- Closes the underside of a small indoor quadcopter, cools its electronics and lets its floor sensors see out. 20,000 a year.
- Datum: aircraft centre, y forward, z up from the floor. Stay above z = 5.
- Frame edge: z = 12.5, 32.4 wide, from y = -30 to 35.5; from y = 25.3 it slopes down to z = 10.8 at y = 26.8, and stays at that height round the nose. A tab on each flank reaches down to z = 9.4 between y = ±6.2, widening to ±7.8 at z = 12.5.
- Frame bosses end at z = 10.7, at (±13.3, -18.5) and (±12.3, 30), with 1.1 pilot holes.
- Carry a heat plate, 24 x 33, centred at (0, 11.7), underside at z = 8.95, notched 1.3 wide at (±10.9, 14). Its rear left corner is cut away, left of x = -10.2 and behind y = 4.6; the other three are rounded to a radius of 2. It needs air below.
- Sensors at y = -12.6: infrared emitter and receiver, 5.3 across, hoods ending at z = 8.8, at x = ±7, which must not see each other inside; a camera between them.
- Leave a finger's way to the battery at the rear, 17 wide at y = -26.4.

The cover is a shallow tray, open upward, so it moulds in PC-ABS with the parting at its rim and no slides. Walls of about 1 mm keep it light, and the belly lies at z = 6.9.

Four 1.4 mm screws hold it. Their heads sink to z = 9.7 and leave 1 mm of plastic under each. A 4 mm screw then bites 3 mm into the frame, about two diameters.

Seven slots run from y = -4.6 to 28 under the heat plate. Six small seats carry the plate at its edges, clear of the slots, and two pegs enter its notches.

The infrared pair looks through 5.9 mm holes. A tube with a 0.9 mm wall rises round each to z = 9.7, past the end of the sensor's hood, and blocks stray light inside. The camera's hole flares outward to keep its view open. The rim is notched for the frame's tabs, its lowered nose and the finger.

CAD program (FreeCAD, mm):

```python
"""Belly cover."""

import math
import FreeCAD as App
import Part
from FreeCAD import Vector

DRAFT = 1
SIDES = (1, -1)
SEAM = 12.5
HALF_W = 16.2
TAIL = -30
SEAM_LINE = (SEAM, HALF_W, TAIL, 35.5, 3.5, 4, 1.5, 1)
CHIN_Z, CHIN_Y = 10.8, (25.3, 26.8)  # the seam steps down round the nose
NOTCH_X, NOTCH_Y, NOTCH_FLARE, NOTCH_WALL = 8.7, -26.4, 32, 1  # the belly's rear is cut back so that a finger reaches the battery
TAB_Z, TAB_Y = 9.4, (6.2, 7.8)
SCREW_CLEAR = 1.6
SCREW_HEAD = 2.7
COVER_SCREWS = [(s * x, y) for x, y in ((13.3, -18.5), (12.3, 30)) for s in SIDES]
COVER_SEAT = 9.7
COVER_BOSS_TOP = 10.7
BELLY_Z = 6.9
BELLY = [(BELLY_Z, 11.1, -22, 30, 1.2, 2.5, 2, 0.3), (7.6, 11.9, -24.8, 31.8, 2, 3, 2, 0.5), (8, 14.4, -26, 32.8, 2.6, 3.5, 2, 0.6), (9, 15.6, -27.6, 34, 3.1, 4, 2, 0.8), SEAM_LINE]
BELLY_ROOM = [(BELLY_Z + 1, 10.6, -21.8, 29.6, 1.2, 2, 1.2, 0.3), (8.55, 11.4, -24.4, 31.3, 2, 2.4, 1.2, 0.5), (9, 14, -25.6, 32.2, 2.6, 2.8, 1.2, 0.6),
              (9.6, 14.65, -26.6, 33.1, 3, 3, 1.2, 0.8), (SEAM + 0.5, 15.27, -29.1, 34.6, 3.4, 3, 0.8, 1)]
VENTS, VENT_PITCH, VENT_W, VENT_EDGE, VENT_Y = 7, 3, 1.45, 10.1, (-4.6, 28)
SENSOR_Y, IR_X, IR_HOLE, OVAL = -12.6, 7, 5.9, (20.6, 6.6)
SPREADER = (24, 33)
SPREADER_Z = 8.95
SPREADER_PEGS = [(10.9, 14), (-10.9, 14)]
SPREADER_SEATS = [(1, 0), (-1, 6.4), *((s, y) for s in SIDES for y in (SPREADER_PEGS[0][1], 24))]  # side, y


def lean(height, angle=DRAFT):
    return height * math.tan(math.radians(angle))


def line(a, b):
    return Part.LineSegment(a, b).toShape()


def arc(a, b, c):
    return Part.Arc(a, b, c).toShape()


def side_corner(z, half, corner, arc_y, radius):
    """Start, middle and end of the rounding from the side x = half to an end arc centred on (0, arc_y); a hollow arc has a negative radius."""
    x = half - corner
    rise = math.sqrt((radius - corner) ** 2 - x ** 2)
    centre = Vector(x, arc_y + rise, z)
    out = Vector(x, rise, 0) * (1 / (radius - corner))
    middle = (Vector(1, 0, 0) + out).normalize()
    return Vector(half, centre.y, z), centre + middle * corner, centre + out * corner


def contour(z, half, tail, nose, sweep, nose_corner, tail_corner, hollow):
    """The body's outline in plan at one height."""
    nose_radius = (half ** 2 + sweep ** 2) / (2 * sweep)
    tail_radius = (half ** 2 + hollow ** 2) / (2 * hollow)
    front = side_corner(z, half, nose_corner, nose - nose_radius, nose_radius)
    rear = side_corner(z, half, tail_corner, tail + hollow - tail_radius, -tail_radius)
    front_left = [Vector(-p.x, p.y, p.z) for p in front]
    rear_left = [Vector(-p.x, p.y, p.z) for p in rear]
    return Part.Wire([
        line(rear[0], front[0]),
        arc(*front),
        arc(front[2], Vector(0, nose, z), front_left[2]),
        arc(*front_left[::-1]),
        line(front_left[0], rear_left[0]),
        arc(*rear_left),
        arc(rear_left[2], Vector(0, tail + hollow, z), rear[2]),
        arc(*rear[::-1]),
    ])


def shell_body(contours):
    return Part.makeLoft([contour(*c) for c in contours], True, True)


def outline(points, corner=0.0):
    """A polygon with rounded corners."""
    if not corner:
        return Part.makePolygon(points + points[:1])
    bends = []
    for i, p in enumerate(points):
        a = (points[i - 1] - p).normalize()
        b = (points[(i + 1) % len(points)] - p).normalize()
        half = a.getAngle(b) / 2
        setback = corner / math.tan(half)
        middle = (a + b).normalize() * (corner / math.sin(half) - corner)
        bends.append((p + a * setback, p + middle, p + b * setback))
    edges = []
    for i, bend in enumerate(bends):
        edges.append(arc(*bend))
        edges.append(line(bend[2], bends[(i + 1) % len(bends)][0]))
    return Part.Wire(edges)


def prism(points, direction, corner=0.0):
    return Part.Face(outline(points, corner)).extrude(direction)


def tail_notch(low, top, grow=0.0, draft=DRAFT, reach=8.0):
    """The finger's way to the battery's nail grip, grown by a wall; it narrows upward by the draft."""
    ends, flare = [], math.radians(NOTCH_FLARE)
    for z in (low, top):
        out = grow - lean(z - SEAM, draft)
        x, y = NOTCH_X + out * math.tan(math.pi / 4 - flare / 2), NOTCH_Y + out
        right = [(x, y), (x + 4.6 * math.tan(flare), y - 4.6), (x + 4.6 * math.tan(flare) + lean(reach), y - reach)]
        points = right + [(-u, v) for u, v in right[::-1]]
        ends.append(outline([Vector(u, v, z) for u, v in points], 0.8 + grow))
    return Part.makeLoft(ends, True, True)


def chin_zone(back=0.0, down=0.0, reach=22.0):
    """Where the frame reaches below the seam."""
    rise = (CHIN_Y[1] - CHIN_Y[0]) / (SEAM - CHIN_Z)
    points = [(CHIN_Y[0] - back - rise, SEAM + 1), (CHIN_Y[1] - back, CHIN_Z - down), (CHIN_Y[1] + reach, CHIN_Z - down), (CHIN_Y[1] + reach, SEAM + 1)]
    return prism([Vector(-reach, y, z) for y, z in points], Vector(2 * reach, 0, 0))


def vent_slots(z, start, height):
    """The vents from y = start forward."""
    corners = [(-VENT_EDGE, SENSOR_Y), (VENT_EDGE, SENSOR_Y), (VENT_EDGE, VENT_Y[1]), (-VENT_EDGE, VENT_Y[1])]
    slots = prism([Vector(x, y, z) for x, y in corners], Vector(0, 0, height), 2.2)
    bar = VENT_PITCH - VENT_W
    for i in range(VENTS - 1):
        x = (i - (VENTS - 2) / 2) * VENT_PITCH
        slots = slots.cut(Part.makeBox(bar, 50, height + 2, Vector(x - bar / 2, (SENSOR_Y + VENT_Y[1]) / 2 - 25, z - 1)))
    return slots.cut(Part.makeBox(30, 30, height + 2, Vector(-15, start - 30, z - 1)))


def sensor_oval(z, height):
    x, r = (OVAL[0] - OVAL[1]) / 2, OVAL[1] / 2
    low, high = SENSOR_Y - r, SENSOR_Y + r
    wire = Part.Wire([
        line(Vector(-x, low, z), Vector(x, low, z)),
        arc(Vector(x, low, z), Vector(x + r, SENSOR_Y, z), Vector(x, high, z)),
        line(Vector(x, high, z), Vector(-x, high, z)),
        arc(Vector(-x, high, z), Vector(-x - r, SENSOR_Y, z), Vector(-x, low, z)),
    ])
    return Part.Face(wire).extrude(Vector(0, 0, height))


def make_belly_cover():
    # the room inside, less everything that stands in it
    room = shell_body(BELLY_ROOM)
    inside = [tail_notch(BELLY_Z, SEAM + 1, NOTCH_WALL)]
    for x, y in COVER_SCREWS:
        inside.append(Part.makeCone(SCREW_HEAD / 2 + 1.1, SCREW_HEAD / 2 + 1, COVER_BOSS_TOP - BELLY_Z, Vector(x, y, BELLY_Z)))
    # backing of the sensor recess
    inside.append(Part.makeBox(OVAL[0] + 2, VENT_Y[0] - SENSOR_Y + OVAL[1] / 2 + 1, 0.95,
                               Vector(-OVAL[0] / 2 - 1, SENSOR_Y - OVAL[1] / 2 - 1, BELLY_Z + 0.5)))
    for s in SIDES:  # light baffles
        inside.append(Part.makeCylinder(IR_HOLE / 2 + 0.9, 2.3, Vector(s * IR_X, SENSOR_Y, BELLY_Z + 0.5)))
    for s, y in SPREADER_SEATS:
        inside.append(Part.makeBox(2.8, 2.4, SPREADER_Z - BELLY_Z - 0.8,
                                   Vector(s * (SPREADER[0] / 2 - 0.4) - 1.4, y - 1.2, BELLY_Z + 0.8)))
    for x, y in SPREADER_PEGS:
        inside.append(Part.makeCone(0.55, 0.45, 1, Vector(x, y, SPREADER_Z)))
    for shape in inside:
        room = room.cut(shape)
    cover = shell_body(BELLY).cut(room)

    cuts = [
        vent_slots(BELLY_Z - 0.1, SENSOR_Y + (OVAL[1] - 0.6) / 2, 0.55),
        vent_slots(BELLY_Z, VENT_Y[0], 1.7),
        sensor_oval(BELLY_Z - 0.1, 0.4),
    ]
    for s in SIDES:
        cuts.append(Part.makeCylinder(IR_HOLE / 2, 4, Vector(s * IR_X, SENSOR_Y, BELLY_Z)))
    cuts.append(Part.makeCone(2.35, 1.1, 0.7, Vector(0, SENSOR_Y, BELLY_Z + 0.25)))
    cuts.append(Part.makeCylinder(1.1, 3, Vector(0, SENSOR_Y, BELLY_Z + 0.25)))
    for x, y in COVER_SCREWS:
        cuts.append(Part.makeCylinder(SCREW_HEAD / 2 + 0.1, COVER_SEAT - BELLY_Z, Vector(x, y, BELLY_Z)))
        cuts.append(Part.makeCylinder(SCREW_CLEAR / 2, 6, Vector(x, y, BELLY_Z)))
    # notches for the frame's tabs and chin, and under the battery
    tabs = [(-TAB_Y[0] - 0.1, TAB_Z - 0.2), (TAB_Y[0] + 0.1, TAB_Z - 0.2), (TAB_Y[1] + 0.75, SEAM + 1), (-TAB_Y[1] - 0.75, SEAM + 1)]
    cuts.append(prism([Vector(-20, y, z) for y, z in tabs], Vector(40, 0, 0)))
    cuts += [chin_zone(back=0.15), tail_notch(BELLY_Z - 1, SEAM + 1)]
    for shape in cuts:
        cover = cover.cut(shape)
    return cover.removeSplitter()


result = make_belly_cover()
Part.show(result)
```
